The front of a tracked carrier's hull is closed by a removable cover that also carries the controls: an emergency stop with a 40 mm head, a key switch with a 29 mm collar, a charge socket and a battery isolator, all with 22 mm necks. The frame end is 264 mm high. Its two cross tubes take M5 screws in rows 14.6 and 251.3 mm above the hull's underside, at the middle and 318 mm to each side. The upper tube's lower edge is at 238.6 mm. Track slides stand forward past the frame on both sides, 760 mm apart, and the cover goes in between them. The batteries begin 58.6 mm behind it, with their plus pole 198 mm right of the middle, seen from the front. Expect rain and mud. Fifty a year.

A flat sheet is enough, since the welded frame carries the load. I use 1.9 mm S235, laser-cut and powder coated. At 757 mm wide it passes between the slides with 1.5 mm on each side, and its 264 mm height covers the frame end. Six 6.4 mm holes give the M5 screws some play for the scatter of a welded frame.

The controls sit in 22.5 mm holes. The stop button is the highest, 214 mm above the lower edge, with 68 mm clear between its head and the key switch, so a gloved hand finds it alone. Key switch and charge socket stand 40 mm either side of the middle at 139 mm. The isolator is at the same height, 290 mm to the right, on the plus pole's side, which keeps the main lead short.

The model, in FreeCAD:

```python
"""Front plate, seen from the front: X to the right from the middle, Y up from the ground, which is 86 mm below the hull's underside. Z = 0 is the plate's back."""

import FreeCAD as App
import Part
from FreeCAD import Vector

HULL_W = 760
HULL_BOTTOM = 86
HULL_TOP = 350
SKIN_T = 1.9
TUBE = 25.4
HULL_H = HULL_TOP - HULL_BOTTOM
FLOOR_Z = HULL_BOTTOM + SKIN_T
FRONT_PLATE_ROOM = 1.5  # at each side, where the front plate goes in between the idler slides
PLATE_SCREW_Y = (-318, 0, 318)
PLATE_SCREW_Z = (FLOOR_Z + TUBE / 2, HULL_TOP - TUBE / 2)
PANEL_HOLE, STOP_AT, KEY_SWITCH_AT, CHARGE_AT, ISOLATOR_AT = 22.5, (-110, 300), (-40, 225), (40, 225), (-290, 225)  # y to the left of the middle, seen from the front, and z up from the ground
PANEL_AT = (STOP_AT, KEY_SWITCH_AT, CHARGE_AT, ISOLATOR_AT)


def end_plate(width, switches=()):
    plate = Part.makeBox(width, HULL_H, SKIN_T, Vector(-width / 2, HULL_BOTTOM, 0))
    corners = [e for e in plate.Edges if e.BoundBox.ZLength > SKIN_T / 2]
    plate = plate.makeFillet(2, corners)
    holes = [Part.makeCylinder(3.2, SKIN_T + 2, Vector(y, z, -1)) for y in PLATE_SCREW_Y for z in PLATE_SCREW_Z]
    for y, z in switches:
        holes.append(Part.makeCylinder(PANEL_HOLE / 2, SKIN_T + 2, Vector(-y, z, -1)))
    return plate.cut(holes)


def make_front_plate():
    return end_plate(HULL_W - 2 * FRONT_PLATE_ROOM, PANEL_AT)


result = make_front_plate()
Part.show(result)
```
